We need a piece that guides a 5.95 mm stainless piston rod and keeps its lip seal in place. It sits at the inner end of a 16 mm air cylinder and has to go in and out through that bore, with an ordinary screwdriver, whenever the seal is renewed. Take the cylinder's end as the datum. The seal's room, 9 mm across, begins 4.5 mm beyond it. On the cylinder side the piece must end flush with the datum, because a urethane washer, 10 mm outside and 6 mm inside, strikes it there with up to 141 N. The aluminium housing around it can be machined to suit. The rod slides 5.1 mm, with grease, at up to 120 cycles a minute. Keep the rod central to the seal.

Brass runs well against a stainless rod and turns quickly, so one piece can be both bearing and retainer. It is 4.5 mm long with a 6 mm reamed bore, which gives the rod 0.05 mm of play.

An M14 x 0.5 thread passes through the 16 mm cylinder and lets the piece unscrew. A thread centres poorly, so behind it, past a relief, comes a 13.47 mm pilot that fits a bored seat. Seat face, pilot, thread and bore are turned in one chucking and stay concentric.

The driver's slot is 1.7 mm wide and 1 mm deep. It lies in the face that the washer strikes, but still leaves about 38 mm² of contact: 141 / 38 = 3.7 MPa on the urethane. Both mouths of the bore are chamfered 0.3 mm.

CAD program (build123d, mm):

```python
"""Seal retainer."""

from build123d import *

LEAD = 0.3  # chamfers of the bore's mouths and of the pilot's edge
BORE = 16
RETAINER_D = 14
RETAINER_H = 4.5
RETAINER_THREAD = 2.6
RETAINER_PILOT, RETAINER_RELIEF, RETAINER_RELIEF_W = 13.47, 13.2, 0.8  # the pilot centres it in the thread's bored core
DRIVER_W, DRIVER_H = 1.7, 1  # slot for a 1.6 x 10 blade
ROD_BORE = 6
UP = (Align.CENTER, Align.CENTER, Align.MIN)


def half_section(points):
    """A face in the XZ plane through (radius, z) points, to be revolved about Z."""
    with BuildSketch(Plane.XZ) as half:
        Polygon(*points, align=None)
    return half.sketch


# Guides the rod and closes the seal's gland; it unscrews through the cylinder for a new seal
bore, thread, relief, pilot = ROD_BORE / 2, RETAINER_D / 2, RETAINER_RELIEF / 2, RETAINER_PILOT / 2
pilot_at = RETAINER_THREAD + RETAINER_RELIEF_W
with BuildPart() as retainer:
    revolve(half_section([(bore + LEAD, 0), (relief, 0), (thread, thread - relief), (thread, RETAINER_THREAD), (relief, RETAINER_THREAD),
                          (relief, pilot_at), (pilot, pilot_at), (pilot, RETAINER_H - LEAD), (pilot - LEAD, RETAINER_H),
                          (bore + LEAD, RETAINER_H), (bore, RETAINER_H - LEAD), (bore, LEAD)]), Axis.Z)
    Box(BORE, DRIVER_W, DRIVER_H, align=UP, mode=Mode.SUBTRACT)

result = retainer.part
```
